Design the left-hand bracket that joins three things at a mower's panel end: an upright frame rail, the motor controller and the end cover.

Datum: the rail's axis, the rail's outermost line towards the panel end, and the top of the cross tube on which it stands. The rail is 40 mm round.

- Controller: two rubber buffers with M6 studs, 41.5 mm inboard of the axis, 33 and 133 mm up. Their seats lie 4 mm outside the rail's line. The controller weighs about 4 kg and has four buffers in all.
- Cover: its inner face is upright, 73 mm outside the rail's line. One M8 bolt enters 74.5 mm inboard, 223 mm up, and screws into a weld nut behind the bracket's face.

Someone leaning on the cover puts 250 N on that bolt, downwards at worst. Wash water gets in. Quantity: 200 a year.

One piece of 4 mm S235, cut by laser and bent twice, reaches all three. At 4 mm the leg lies against the rail for welding while its other face is exactly the buffers' seat.

The leg is 67.5 mm wide, enough to span rail and buffers, and has two 6.6 mm holes. Above the controller it narrows to 44 mm and steps inboard. There it bends out as a level shelf and up again as a face behind the cover, with a 9 mm hole for the M8 bolt.

A downward 250 N at 71 mm gives 17.8 N·m. At the shelf's root 44 x 4²/6 = 117 mm³ makes that 152 MPa, against 235. A 3 mm sheet would yield, so the thickness cannot drop.

The weak section is the neck below, where the leg steps inboard, and it sets the upper part's width. It slants at 48° to the level, so it takes 11.8 N·m in bending and 13.3 N·m in twist. Under a 34 mm upper part the neck would be only 26.6 mm wide. That is 11 800/(26.6 x 4²/6) = 166 MPa and 13 300/(0.30 x 26.6 x 4²) = 104 MPa of shear, together √(166² + 3 x 104²) = 245 MPa, which misses the 235 by 4%. The 44 mm, gained on the outboard side, make the neck 33 mm wide. It then sees 11 800/(33 x 4²/6) = 134 MPa and 13 300/(0.31 x 33 x 4²) = 81 MPa of shear, together √(134² + 3 x 81²) = 194 MPa.

Both bends are parallel and have a 4 mm inside radius, so the blank stays simple to fold. Paint, put on with the frame's after welding, keeps the wash water off the steel.

The model, in CadQuery:

```python
"""Cover bracket left, drawn where it stands in the mower: x = 0 is the mower's middle, the panel end faces -y and z is up.

The rail's axis is at x = -189.5, its outermost line at y = -445 and the cross tube's top at z = 285."""

import math
import cadquery as cq

SIDES = (-1, 1)  # left, right
CLEAR = {3: 3.4, 4: 4.5, 5: 5.5, 6: 6.6, 8: 9, 10: 11, 12: 13.5, 16: 17.5}  # clearance holes
SKIN = 2  # sheet of all covers
FACE_Y = -520
FACE_BOLT_X, FACE_BOLT_Z = 115, 508
PANEL_Y = -350
SPREAD = 5.7  # of the rails, hood and cowl, a side
TUBE = 40
TUBE_Z = 265
TUBE_Y = (-425, 462)
RAIL_D = 40
RAIL_X = 197
BRACKET_T = 4
SINK_Z = 368
BUFFER_X = 148
BUFFER_PITCH = 100


def tan(degrees):
    return math.tan(math.radians(degrees))


def rail_x(y):
    return RAIL_X + (y - PANEL_Y) * tan(SPREAD)


BRACKET_Y = TUBE_Y[0] - RAIL_D / 2
BUFFER_Z = [SINK_Z + s * BUFFER_PITCH / 2 for s in SIDES]


def make_cover_bracket_right():
    """Carries the controller's buffers and one bolt of the end cover's face."""
    leg, face, knee = BRACKET_Y - BRACKET_T, FACE_Y + SKIN, FACE_BOLT_Z - 22
    inner, outer, foot = FACE_BOLT_X - 17, rail_x(TUBE_Y[0]) + 12, TUBE_Z + TUBE / 2 + 10
    top, under, over = FACE_BOLT_Z + 12, knee - BRACKET_T / 2, knee + BRACKET_T / 2

    def bends(*corners):
        first, second = (cq.selectors.NearestToPointSelector((outer / 2, y, z)) for y, z in corners)
        return first + second

    sheet = (
        cq.Workplane("YZ")
        .polyline([
            (leg, foot), (leg, under), (face, under), (face, top),
            (face + BRACKET_T, top), (face + BRACKET_T, over), (BRACKET_Y, over), (BRACKET_Y, foot),
        ])
        .close()
        .extrude(outer)
    )
    # inside of the bends, then outside
    sheet = sheet.edges("|X").edges(bends((leg, under), (face + BRACKET_T, over))).fillet(BRACKET_T)
    sheet = sheet.edges("|X").edges(bends((BRACKET_Y, over), (face, under))).fillet(2 * BRACKET_T)

    outline = (
        cq.Workplane("XZ")
        .polyline([
            (BUFFER_X - 14, foot), (outer, foot), (outer, knee - 30), (inner + 44, knee - 14),
            (inner + 44, top), (inner, top), (inner, knee - 18), (BUFFER_X - 14, knee - 50),
        ])
        .close()
        .extrude(600)
        .edges("|Y")
        .fillet(4)
    )
    buffer_holes = cq.Workplane("XZ").pushPoints([(BUFFER_X, z) for z in BUFFER_Z]).circle(CLEAR[6] / 2).extrude(600)
    bolt_hole = cq.Workplane("XZ").center(FACE_BOLT_X, FACE_BOLT_Z).circle(CLEAR[8] / 2).extrude(600)
    return sheet.intersect(outline).cut(buffer_holes).cut(bolt_hole)


result = make_cover_bracket_right().mirror("YZ")
```
